When a wedge clamp is loosened, its two jaws must lift back by themselves so that the module can slide out. This part lifts them.

- Seat: a stud 3.4 mm across with a 1.2 mm peg, midway between the jaws. Its top is the height datum.
- Jaws: each has an eye 2.6 mm wide and 2.5 mm long, centred 21 mm from the peg. The underside of the eye's roof is 0.05 mm above datum at rest.
- Movement in use: each eye drops 1.9 mm and comes 1.3 mm nearer the peg. At the clamp's end stop these are 2.4 and 1.7 mm.
- Room: a groove 3.6 mm wide, with 0.95 mm above datum.
- Heavier jaw: 1.5 g, to be held up with a clear margin.
- Vacuum; 100 cycles; 400 a year.

There is less than 1 mm of height over the seat, so the spring is a flat leaf with one arm to each jaw. It is laser cut from 0.3 mm hard 301 stainless strip and needs no forming.

The eyes hold each end 0.25 mm below its free position. The arm is 2 mm wide and 19.75 mm long to the eye's near edge, so it lifts with 3 × 190,000 × 0.0045 × 0.25 / 19.75³ = 0.08 N. The heavier jaw weighs 0.015 N.

In use the end is 2.15 mm down and the arm 18.4 mm long. The strain is about 1.5 × 0.3 × 2.15 / 18.4² = 0.29%, just inside the 0.30% I allow. At the end stop it goes over, which I accept for rare use.

The leaf is 43 mm long, so it reaches under both eyes' roofs throughout. The middle widens to 3.4 mm around a 1.4 mm hole, with large fillets into the arms.

The model, in OpenSCAD:

```openscad
// Return spring. A flat leaf on the stud's peg. It is drawn free: each jaw's eye holds an end down by the preload.

$fn = 96;

STUD_D = 3.4;
SPRING_T = 0.3;
SPRING_W = 2;
SPRING_L = 43;
SPRING_HOLE = 1.4;

module leaf() {
    hull()
        for (y = [-1, 1])
            translate([0, y * (SPRING_L - SPRING_W) / 2])
                circle(d = SPRING_W);
}

module spring() {
    linear_extrude(SPRING_T)
        difference() {
            // fillets where the leaf runs into the disc
            offset(r = -STUD_D)
                offset(delta = STUD_D)
                    union() {
                        leaf();
                        circle(d = STUD_D);
                    }
            circle(d = SPRING_HOLE);
        }
}

spring();
```
